Once a rescue boat's arms have lifted a small casualty, a servo swings this part forward to trap it against the port arm. Take the servo's axis and the outer face of its horn as datum. The horn has a hole for an M2 bolt 14 mm to each side of the axis, and a central screw with a 5.6 mm head that must go in after this part is on. The raised arm is a 4 mm rod. It climbs forward at 30°, its centreline passing 14 mm above the axis and 13 mm out from the horn's face. A bought ball knob, 20 mm across and 18 mm high with an M5 thread in its flat, does the pressing and should land on the arm with the catch behind it. A spring in the horn gives way at 0.12 N m. It lives in spray, and 20 a year are wanted.

Thickness comes first, because it decides where the ball lands. The ball's centre is 8 mm above its flat, so a 6 mm stick puts it 14 mm from the horn's face, within 1 mm of the arm's centreline. Plywood is strong enough: 0.12 N m on the section through the central hole, 121 mm³, is 1 MPa. It is routed, so its edges stay pale, and varnished.

The stick is 104 mm long and 12 mm wide, with a 3 mm step narrowing its tail. The ball sits 42 mm from the axis on a 14 mm wide lobe, 9 mm ahead of the centreline. It overhangs the front edge there, and so closes the catch in behind it. The lobe also gives the M5 screw's head a full seat. Two 2.4 mm holes take the horn's bolts, and a 6.5 mm hole on the axis lets the horn screw and its driver through.

The part in CadQuery (millimetres):

```python
"""Grip stick."""

import cadquery as cq

STARBOARD, PORT = -1, 1
SIDES = (STARBOARD, PORT)
SMALL_CLEAR = 2.4
STICK_T, STICK_W, STICK_UP, STICK_DOWN, STICK_BOLT_R, STICK_HOLE_D = 6, 12, 68, 36, 14, 6.5
STICK_STEP_AT, STICK_STEP = 19, 3
STICK_LOBE_D, GRIP_BALL_AHEAD = 14, 9  # the ball overhangs the stick's edge, and shuts the catch in behind it
GRIP_BALL_R = 42
M5_CLEAR = 5.5


def mid(span):
    return (span[0] + span[1]) / 2


def extent(span):
    return span[1] - span[0]


def patch(x, y, radius):
    """A rectangular plate between two pairs of limits."""
    return (
        cq.Workplane("XY")
        .center(mid(x), mid(y))
        .rect(extent(x), extent(y))
        .extrude(STICK_T)
        .edges("|Z")
        .fillet(radius)
    )


STICK_BOLTS = [(side * STICK_BOLT_R, 0) for side in SIDES]
GRIP_BALL_AT = (GRIP_BALL_R, -GRIP_BALL_AHEAD)


def stick_blank():
    """Along x from the servo's axis; its forward edge lies at -y."""
    edge = -STICK_W / 2
    lobe = (
        cq.Workplane("XY")
        .center(GRIP_BALL_R, edge)
        .slot2D(2 * (GRIP_BALL_AHEAD + edge) + STICK_LOBE_D, STICK_LOBE_D, 90)
        .extrude(STICK_T)
    )
    lobe_roots = cq.selectors.BoxSelector(
        (GRIP_BALL_R - STICK_LOBE_D, edge - 0.01, 0),
        (GRIP_BALL_R + STICK_LOBE_D, edge + 0.01, STICK_T),
    )
    return (
        patch((-STICK_DOWN, STICK_UP), (edge, -edge), 1)
        .cut(patch((-2 * STICK_DOWN, -STICK_STEP_AT), (2 * edge, edge + STICK_STEP), 2.5))
        .union(lobe)
        .edges("|Z")
        .edges(lobe_roots)
        .fillet(2.5)
    )


stick = (
    stick_blank()
    .faces(">Z")
    .workplane(origin=(0, 0, 0))
    .pushPoints(STICK_BOLTS)
    .hole(SMALL_CLEAR)
)
for place, d in (((0, 0), STICK_HOLE_D), (GRIP_BALL_AT, M5_CLEAR)):
    stick = stick.faces(">Z").workplane(origin=(0, 0, 0)).pushPoints([place]).hole(d)

result = stick
```
